Half of a robot's thigh: it spans one servo joint and bolts back to back to an identical piece that spans the next. Datum: the middle of the face where the two meet.

- Pivot axis parallel to that face, 30 mm away.
- On one side a servo horn's face, 26.0 mm from the middle: four M2 threads on a 16.66 mm circle, and a centre screw with a 5.6 mm head to be reached from outside.
- On the other side an 8 mm flanged bearing, pressed in from outside, its flange seated 27.5 mm from the middle.
- Horn and bearing change sides between left and right leg; one piece must serve all places.
- At the hip, with the leg straight, servo and bracket reach 39 mm ahead of the axis, 10 mm toward the datum face, and 21 mm to either side of the middle. The thigh swings 70 degrees forward past them.
- At the knee they are as wide, but reach 19 mm toward the datum face, 10 mm ahead of the axis and 15 mm behind it. They turn 70 degrees either way.
- Midway between the arms, a 2.5 mm cable tie round both pieces holds two servo leads behind the thigh.
- 1 N m at the horn.
- 400 a year.

A U of 1.52 mm 5052-H32 gives both supports from one blank: laser-cut, both arms folded, anodised clear. The arms are 25 mm wide with round ends. Both have the horn's four holes and a centre bore reamed in line to 7.99 mm, a light press for the bearing. Either arm can therefore take either part, and the bores are plugged during anodising.

A full web would hit the servo's bracket before 50 degrees. I cut out its front and leave an 11 mm strip along the rear edge, which is still about 1 mm clear at 70 degrees. Midway, the rest of the web's 8 mm centre hole seats the cable tie and narrows the strip to 8.5 mm; a spare screw hole leaves 6.3 mm of metal there. The cut stops 3.15 mm short of each bend, as the brake needs that flat. At the sides this leaves 0.3 mm beyond the room asked for, so the folds must be held closely. At the knee the bracket's upper corners turn 24 mm from the axis, and the web's inner face lies at 28.5 mm.

Four M2 screws join the two webs, two beside each bend, close to the arms that bring the load.

The part in CadQuery (millimetres):

```python
"""Thigh yoke."""

import cadquery as cq

SHEET = 1.52
SETBACK = 2 * SHEET  # from a flange's outer face to the start of its bend
CORNER_R = 0.8
HUB_D = 8
HUB_SCREW_D = 2.2  # close clearance for M2, so that the screws clock a joint
HUB_R = 8.33
HUB_HOLES = [(HUB_R, 0), (0, HUB_R), (-HUB_R, 0), (0, -HUB_R)]
HORN_UP = 16.7
WALL_Y = 22.2
TAB_Y = 8
HORN_Y = TAB_Y + HORN_UP
BEARING_W = 4
BEARING_FLANGE_T = 0.9
IDLER_POST_L = 5  # the post that carries the bearing, from the inner face of the servo bracket's wall
YOKE_W = 25
THIGH_REACH = 30  # from the web's outer face to the pivot axis
YOKE_SPAN = HORN_Y + WALL_Y + IDLER_POST_L + BEARING_W - BEARING_FLANGE_T
WEB_LEFT, WEB_LAND = 11, 3.15  # the strip that stays, and the flat that the brake needs beside each bend
WEB_SCREWS = [(k * x, y) for k in (-1, 1) for x, y in ((20, -4.5), (16.5, -9.3))]  # two beside each bend
BEARING_SEAT_D, BORE_LEAD_IN = HUB_D - 0.01, 0.3  # a light press for the idler


def bent_yoke(reach):
    """A web with a round-ended arm folded up at each end."""
    inside = (
        cq.Workplane("XY", origin=(0, 0, SHEET))
        .box(YOKE_SPAN - 2 * SHEET, 2 * YOKE_W, reach + YOKE_W, centered=(True, True, False))
        .faces("<Z")
        .edges("|Y")
        .fillet(SETBACK - SHEET)
    )
    return (
        cq.Workplane("YZ")
        .moveTo(-YOKE_W / 2, 0)
        .lineTo(YOKE_W / 2, 0)
        .lineTo(YOKE_W / 2, reach)
        .threePointArc((0, reach + YOKE_W / 2), (-YOKE_W / 2, reach))
        .close()
        .extrude(YOKE_SPAN / 2, both=True)
        .faces("<Z")
        .edges("|Y")
        .fillet(SETBACK)
        .cut(inside)
    )


def web_cutout():
    """The front of the web; alike at both ends, so that one yoke serves above and below, right and left."""
    return (
        cq.Workplane("XY", origin=(0, WEB_LEFT, 0))
        .box(YOKE_SPAN - 2 * (SETBACK + WEB_LAND), YOKE_W, SHEET, centered=(True, True, False))
        .edges("|Z")
        .fillet(CORNER_R)
    )


def hub_holes(plane, origin, depth, centre=HUB_D):
    return (
        cq.Workplane(plane, origin=origin)
        .circle(centre / 2)
        .extrude(depth)
        .pushPoints(HUB_HOLES)
        .circle(HUB_SCREW_D / 2)
        .extrude(depth)
    )


reach = THIGH_REACH

web_screws = cq.Workplane("XY").pushPoints(WEB_SCREWS).circle(HUB_SCREW_D / 2).extrude(SHEET)

bracket = (
    bent_yoke(reach)
    .cut(hub_holes("XY", (0, 0, 0), SHEET))
    .cut(web_cutout())
    .cut(web_screws)
    .cut(hub_holes("YZ", (-YOKE_SPAN / 2, 0, reach), YOKE_SPAN, BEARING_SEAT_D))
)

result = (
    bracket.faces("<X or >X")
    .edges("%CIRCLE")
    .edges(cq.selectors.RadiusNthSelector(1))
    .chamfer(BORE_LEAD_IN)
)
```
